- Front wall of a robot arm's elbow box. The whole forearm turns about its own length in this part.
- Datum: roll axis and the wall's front face.
- Two flanged bearings, 18 mm outside, 4 mm wide, flange 19.5 × 0.8 mm. Shoulder and snap ring on the 12 mm spindle hold them 11.4 mm apart over their outer faces.
- Side plates: inner faces 15 mm to each side, 3 mm thick, with slots of 3.2 × 17.2 mm centred on the axis, level with the front 3 mm of the wall.
- An M3 × 10 screw comes through each side plate at axis height, 4.9 mm behind the front face; its tip ends 8.5 mm from the axis.
- Moment from the forearm: 0.2 N m in work, 1.6 N m when someone pushes on the tool.
- 500 a year.

The two bearings must line up, so they share one bore, reamed right through to 17.94 mm. Their flanges stop on the two faces. With 0.8 mm of flange at each end, the 11.4 mm on the spindle makes the wall 9.8 mm thick, and the bearings' middles lie 7.4 mm apart. A push on the tool then gives 1.6 / 0.0074 = 216 N on each, or under 4 MPa on the PVC.

Only the middle needs that depth. The wall is milled from thick sheet down to a 3 mm plate of 30 × 26 mm with a tab on each side. A boss of 11 mm radius stays round the bore and runs out to both sides 10 mm high.

Those ends take the M3 threads, tapped in a jig. They break into the bore between the bearings, where a gap of 3.4 mm has room for the screws' tips. Four 3.2 mm holes stand in the corners.

The part in CadQuery (millimetres):

```python
"""Elbow wall."""

import math
import cadquery as cq

PLATE = 3
M3_CLEAR = 3.2
PRESS = 0.06  # metal in reamed or finish-cut PVC
RELIEF_D, RELIEF_IN = 1.5, 0.5  # drilled corner relief at tabs and slots
SMALL_LEAD_IN = 0.3
TAB_SHORT = 0.2
ROLL_BEARING = (12, 18, 4)
ROLL_SEAT_D = ROLL_BEARING[1] - PRESS
BOX_HALF = 15
BOX_TAB = 17
WALL_HALF = 13
WALL_HOLES = [(x, y) for x in (-10, 10) for y in (-9.5, 9.5)]
WALL_BOSS_H, WALL_BOSS_R, WALL_BOSS_END = 6.8, 11, 5  # houses the roll bearings
WALL_T = PLATE + WALL_BOSS_H


def belt(*circles):
    """The outline that a belt takes round circles (x, y, radius), listed anticlockwise."""
    normals = []
    for (x0, y0, r0), (x1, y1, r1) in zip(circles, circles[1:] + circles[:1]):
        normals.append(math.atan2(y1 - y0, x1 - x0) - math.acos((r0 - r1) / math.hypot(x1 - x0, y1 - y0)))
    rim = lambda c, a: (c[0] + c[2] * math.cos(a), c[1] + c[2] * math.sin(a))
    outline = cq.Workplane("XY").moveTo(*rim(circles[0], normals[-1]))
    for k, circle in enumerate(circles):
        on, off = normals[k - 1], normals[k]
        outline = outline.threePointArc(rim(circle, on + (off - on) % math.tau / 2), rim(circle, off))
        outline = outline.lineTo(*rim(circles[(k + 1) % len(circles)], off))
    return outline.close()


def tabbed_wall(half, under, top, tab, radius):
    """A cross wall with a tab on each side, relieved at the roots."""
    reliefs = (
        cq.Workplane("XY")
        .rarray(2 * (half + RELIEF_IN), tab + 2 * RELIEF_IN, 2, 2)
        .circle(RELIEF_D / 2)
        .extrude(PLATE)
    )
    return (
        cq.Workplane("XY")
        .center(0, (top - under) / 2)
        .rect(2 * half, top + under)
        .extrude(PLATE)
        .edges("|Z")
        .fillet(radius)
        .union(cq.Workplane("XY").rect(2 * (half + PLATE - TAB_SHORT), tab).extrude(PLATE))
        .cut(reliefs)
    )


ends = [(x * (BOX_HALF - 1), y * (WALL_BOSS_END - 1), 1) for x, y in ((1, -1), (1, 1), (-1, 1), (-1, -1))]
boss = belt(*ends[:2], (0, 0, WALL_BOSS_R), *ends[2:], (0, 0, WALL_BOSS_R)).extrude(WALL_T)
wall = tabbed_wall(BOX_HALF, WALL_HALF, WALL_HALF, BOX_TAB, 0.5).union(boss)

# a flanged bearing goes in at each end
for end in ("<Z", ">Z"):
    wall = (
        wall.faces(end)
        .workplane(origin=(0, 0, 0))
        .cskHole(ROLL_SEAT_D, ROLL_SEAT_D + 2 * SMALL_LEAD_IN, 90)
    )

wall = wall.faces(">Z").workplane(origin=(0, 0, 0)).pushPoints(WALL_HOLES).hole(M3_CLEAR)

# M3 from each side
wall = wall.cut(
    cq.Workplane("YZ", origin=(0, 0, WALL_T / 2)).circle(1.5).extrude(BOX_HALF + PLATE, both=True)
)

result = wall
```
